Forward floor of a model inflatable boat, and at the same time the lid of its battery well. One a year.

Datum is the panel's aft edge on the centre line, at its underside. It drops into a rebate 64 mm wide that draws in to 54 mm at the front, 81.5 mm forward, and rests on a 3 mm ledge. At the front the hull has a slot on the centre line, level with the ledge, 8.6 mm wide and 1.4 mm high, which ends 87.5 mm forward. A gabled lip roofs its two sides from 84 mm on; its middle is open. At the aft end two posts take M2.5 countersunk screws, 9 mm forward and 18 mm either side. The boat's aft floor panel ends about 0.6 mm behind the datum; it is off whenever this one is fitted or taken out, which leaves room to slide it aft.

The well's foam gasket, 3 mm thick, runs round a rectangle from 14 to 78 mm forward and 12 mm either side. It must be pressed to 2.1 mm, which takes about 10 N. Up to 50 g of scale gear stands on top. The panel should look like a riveted deck with a hatch, and comes off for each battery change.

Both screws are aft, yet the gasket pushes up along most of the length, so the front must be held down too. A tab 6 mm long, 8 mm wide and 1.2 mm thick does that: its corners reach 3 mm under the hull's lip. The panel is set down a little aft, pushed forward and then screwed.

It is 81 mm long and 63 mm wide, drawing in to 53 mm at the front, which leaves about 0.5 mm round it in the rebate. At 2.4 mm it is thick enough to sink the M2.5 heads.

It is printed flat in PETG, which stands the damp, and painted. The deck side faces up, so the face that presses on the gasket is the smooth one from the printer's bed. The hatch is only a groove 0.4 mm deep with two raised hinges, since a real opening would need a seal of its own. The rivet heads are printed in the same job.

The model, in FreeCAD:

```python
"""Floor panel. The forward floor and the battery's lid, with a dummy hatch, its hinges and rivet heads. Its tab is hooked in before it is screwed down."""

import math

import FreeCAD as App
import Part
from FreeCAD import Vector

LEAD_IN = 0.4
TAB_L = 6
TAB_W = 8
TAB_T = 1.2
PANEL_L, PANEL_T, PANEL_Y, PANEL_TIP, PANEL_CORNER = 81, 2.4, 31.5, 26.5, 3
PANEL_SCREWS = [(9, side * 18) for side in (-1, 1)]  # x, y
FLOOR_HOLE = 2.8
FLOOR_SINK = 5.4
HATCH_X, HATCH_L, HATCH_W = 62, 21, 30
RIVETS = [(21, 28), (41, 27), (59, 25.5), (77, 22)]
SIDES = (-1, 1)  # starboard, port


def floor_outline(aft, front, half, tip):
    """Straight sides from aft to x = front / 3, which draw in on arcs to a square front."""
    start = front / 3
    run, drop = front - start, half - tip
    radius = (run**2 + drop**2) / (2 * drop)
    turn = math.atan2(drop, run)  # half of the arc's angle
    mid_x = start + radius * math.sin(turn)
    mid_y = half - radius * (1 - math.cos(turn))
    edges = [
        Part.LineSegment(Vector(aft, -half, 0), Vector(start, -half, 0)).toShape(),
        Part.Arc(Vector(start, -half, 0), Vector(mid_x, -mid_y, 0), Vector(front, -tip, 0)).toShape(),
        Part.LineSegment(Vector(front, -tip, 0), Vector(front, tip, 0)).toShape(),
        Part.Arc(Vector(front, tip, 0), Vector(mid_x, mid_y, 0), Vector(start, half, 0)).toShape(),
        Part.LineSegment(Vector(start, half, 0), Vector(aft, half, 0)).toShape(),
        Part.LineSegment(Vector(aft, half, 0), Vector(aft, -half, 0)).toShape(),
    ]
    return Part.Face(Part.Wire(edges))


def rivet_head():
    return Part.makeCone(1, 0.7, 0.4)


outline, rivet = floor_outline(0, PANEL_L, PANEL_Y, PANEL_TIP), rivet_head()

part = outline.extrude(Vector(0, 0, PANEL_T))
corners = [
    e for e in part.Edges
    if e.CenterOfMass.x > PANEL_L - 0.01 and abs(e.CenterOfMass.y) > PANEL_TIP - 0.01
]
part = part.makeFillet(PANEL_CORNER, corners)

tab = Part.makeBox(TAB_L, TAB_W, TAB_T, Vector(PANEL_L, -TAB_W / 2, 0))
tip_edge = [
    e for e in tab.Edges
    if e.CenterOfMass.x > PANEL_L + TAB_L - 0.01 and e.CenterOfMass.z > TAB_T - 0.01
]
tab = tab.makeChamfer(LEAD_IN, tip_edge)
part = part.fuse(tab).removeSplitter()

length, width = HATCH_L + 0.6, HATCH_W + 0.6
groove = Part.makeBox(length, width, 0.4, Vector(HATCH_X - length / 2, -width / 2, PANEL_T - 0.4))
length, width = HATCH_L - 0.6, HATCH_W - 0.6
groove = groove.cut(
    Part.makeBox(length, width, 0.4, Vector(HATCH_X - length / 2, -width / 2, PANEL_T - 0.4))
)
part = part.cut(groove)

hinges = [
    Part.makeBox(4, 3, 1.2, Vector(HATCH_X + side * 6 - 2, HATCH_W / 2 + 0.5 - 1.5, PANEL_T - 0.4))
    for side in SIDES
]
rivets = [rivet.translated(Vector(x, side * y, PANEL_T)) for x, y in RIVETS for side in SIDES]
rivets.append(rivet.translated(Vector(RIVETS[-1][0], 0, PANEL_T)))
part = part.multiFuse(hinges + rivets).removeSplitter()

sink = (FLOOR_SINK - FLOOR_HOLE) / 2  # 90 degree countersink
for x, y in PANEL_SCREWS:
    part = part.cut(Part.makeCylinder(FLOOR_HOLE / 2, PANEL_T + 2, Vector(x, y, -1)))
    part = part.cut(Part.makeCone(FLOOR_HOLE / 2, FLOOR_SINK / 2, sink, Vector(x, y, PANEL_T - sink)))

result = part
Part.show(result)
```
